Two fingers pull a 0.9 kg power supply out of its bay by this piece, with up to 150 N if the latch is still engaged; 200,000 a year, in exhaust air. It mounts on a steel front face (depths forward from that face, x from the case's left side, z from its floor): a 1 mm ear at x 0.8 to 1.8, z 10.9 to 17.9, reaches 9 forward with a 3.1 mm hole 5.7 forward at z 14.4; a second 3.1 mm hole, screwed from behind, is at x 48.2, z 14.4; and a window spans x 51.3 to 53.3 over the ear's heights. Between them sits a fan guard, centred at x 24, z 20, its outer ring 31.7 across and 2.5 forward, its legs 3.7 forward; the heads of its four screws, 7.4 wide at x 8 and 40, z 4 and 36, reach 4.5 forward; a cord's plug begins at x 55.9, and nothing may reach further forward than 38.

A U round the fan reaches 30 mm forward and leaves an opening 36 wide and, ahead of the guard, 18 deep for two fingers. The material is glass-filled nylon, injection moulded and parted in the middle of the bar.

The bar is 8.2 deep and 4.5 high, but cored from both sides to a 1.5 web with 1.4 rims and cross ribs, so that walls stay even. As a beam on two supports it sees about 41 MPa at 150 N.

The left foot lies against the ear, so its screw is loaded across. The right foot is held from behind, and a lug 1.6 long enters the window and keeps it from turning. Both pilot holes are 2.4 wide for 3 mm thread-forming screws, made by short side cores; the right one is 7.8 deep, and the left one runs through the 7 mm of its foot. Near the wall the left foot narrows to pass the guard's ring.

The model, in FreeCAD:

```python
"""Handle. x and z are the brief's; y runs back into the case, and the steel face is at y = -6.8 (NOSE_Y)."""

import math

import FreeCAD as App
import Part
from FreeCAD import Vector

WIDTH, HEIGHT, LENGTH = 86.4, 38.1, 190.5
SHEET = 0.8
WALL_T = 1.0
NOSE_Y = -6.8
HANDLE_X, HANDLE_Y, HANDLE_Z = (0.6, 53.2), -36.8, 18.4
BAR_W, BAR_H, BAR_R, RIM, RIB, WEB, DRAFT = 8.2, 4.5, 14, 1.4, 1.0, 1.5, 1
FOOT_Y, FOOT_Z, FIN, CHEEK_X, BOSS_Y = -16, (9.4, 24), 2.4, 6.1, -9.7  # the left foot narrows behind its boss to pass the guard
EAR_X = SHEET + WALL_T
EAR_W = 7
LUG_X = 51.5
LUG_L = 1.6
FOOT_SCREW_Z, LEFT_SCREW_Y, RIGHT_SCREW_X = 14.4, -12.5, 48.2  # one screw through the ear, one from behind the wall
PILOT = 2.4
PILOT_L = 7.8


def block(x, y, z):
    """A box between limits."""
    return Part.makeBox(
        abs(x[1] - x[0]), abs(y[1] - y[0]), abs(z[1] - z[0]), Vector(min(x), min(y), min(z))
    )


def drafted(x, y, z, front=True):
    """A box that narrows from z[0] to z[1]; its front, at y[0], can stay upright."""
    d = abs(z[1] - z[0]) * math.tan(math.radians(DRAFT))
    base = (x[0], x[1], y[0], y[1])
    top = (x[0] + d, x[1] - d, y[0] + (d if front else 0), y[1] - d)
    if z[1] < z[0]:
        base, top = top, base
    # a wedge narrows along its own y, so its axes x, y, z are turned to y, z, x
    wedge = Part.makeWedge(
        base[2], min(z), base[0], top[0], top[2],
        base[3], max(z), base[1], top[1], top[3],
    )
    return wedge.rotated(Vector(0, 0, 0), Vector(1, 1, 1), 120)


def handle_seats():
    """The room of ear and wall, with the screws' pilot holes; the seats have no draft."""
    rooms = [block((-WIDTH, EAR_X), (FOOT_Y, NOSE_Y), (0, HANDLE_Z)), block((-WIDTH, WIDTH), (NOSE_Y, LENGTH), (0, HEIGHT))]
    pins = [
        Part.makeCylinder(PILOT / 2, WALL_T + PILOT_L, origin, direction)
        for direction, origin in (
            (Vector(1, 0, 0), Vector(SHEET, LEFT_SCREW_Y, FOOT_SCREW_Z)),
            (Vector(0, -1, 0), Vector(RIGHT_SCREW_X, NOSE_Y + WALL_T, FOOT_SCREW_Z)),
        )
    ]
    return rooms + pins


left, right = HANDLE_X
middle = (left + right) / 2


def loop(inset, z):
    """The bar, narrowing from z[0] to z[1], with its outline moved in by inset at z[0]."""
    end = inset + abs(z[1] - z[0]) * math.tan(math.radians(DRAFT))
    x, y = left + BAR_R, HANDLE_Y + BAR_R
    points = [
        Vector(x, HANDLE_Y + inset, z[0]),
        Vector(x, HANDLE_Y + BAR_W - inset, z[0]),
        Vector(x, HANDLE_Y + BAR_W - end, z[1]),
        Vector(x, HANDLE_Y + end, z[1]),
    ]
    section = Part.Face(Part.makePolygon(points + points[:1]))
    along = Vector(right - left - 2 * BAR_R, 0, 0)
    grip = section.extrude(along)
    left_bend = section.revolve(Vector(x, y, 0), Vector(0, 0, -1), 90)
    right_bend = section.translated(along).revolve(Vector(right - BAR_R, y, 0), Vector(0, 0, 1), 90)
    left_leg = drafted((left + inset, left + BAR_W - inset), (y, FOOT_Y - inset), z, front=False)
    right_leg = drafted((right - BAR_W + inset, right - inset), (y, NOSE_Y - inset), z, front=False)
    return grip.multiFuse([left_bend, right_bend, left_leg, right_leg]).removeSplitter()


# pockets of the upper half, narrowing towards the web, with the ribs left standing
depth = (BAR_H - WEB) / 2
flare = depth * math.tan(math.radians(DRAFT))
top_z, web_z = HANDLE_Z + BAR_H / 2, HANDLE_Z + WEB / 2
pockets = loop(RIM - flare, (top_z, web_z))
ribs = [(middle + k * 9, HANDLE_Y + BAR_W, 180) for k in (-1, 0, 1)]
ribs += [(left + BAR_R, HANDLE_Y + BAR_R, 135), (right - BAR_R, HANDLE_Y + BAR_R, -135), (right - BAR_R, -20.5, -90)]
for x, y, angle in ribs:
    rib = drafted((-RIB / 2, RIB / 2), (0, BAR_R), (web_z, top_z))
    rib = rib.rotated(Vector(0, 0, 0), Vector(0, 0, 1), angle).translated(Vector(x, y, 0))
    pockets = pockets.cut(rib)

half = loop(0, (HANDLE_Z, top_z))
half = half.makeFillet(0.5, [e for e in half.Edges if e.CenterOfMass.z > top_z - 0.01])
half = half.cut(pockets)
handle = half.fuse(half.mirror(Vector(0, 0, HANDLE_Z), Vector(0, 0, 1)))

# fin and feet
toe, heel = FOOT_Y - RIM, NOSE_Y + 1
feet = [
    drafted((x0, x1), (y0, y1), (HANDLE_Z, z))
    for x0, x1, y0, y1, z in (
        (0, CHEEK_X, toe, heel, top_z),
        (0, FIN, FOOT_Y, heel, FOOT_Z[1]),
        (EAR_X - 0.2, CHEEK_X, toe, heel, FOOT_Z[0]),
        (EAR_X, left + BAR_W, toe, BOSS_Y, FOOT_Z[0]),
        (right - BAR_W, right, toe, heel, FOOT_Z[0]),
    )
]
handle = handle.multiFuse(feet).removeSplitter()
toe_edges = [
    e for e in handle.Edges if e.CenterOfMass.z < FOOT_Z[0] + 0.01 and e.CenterOfMass.y < toe + 1
]
handle = handle.makeChamfer(3, toe_edges)
for seat in handle_seats():
    handle = handle.cut(seat)
handle = handle.fuse(
    block((LUG_X, right - 0.1), (NOSE_Y, NOSE_Y + LUG_L), (FOOT_SCREW_Z - EAR_W / 2 + 0.2, FOOT_SCREW_Z + EAR_W / 2 - 0.2))
).removeSplitter()

result = handle
Part.show(result)
```
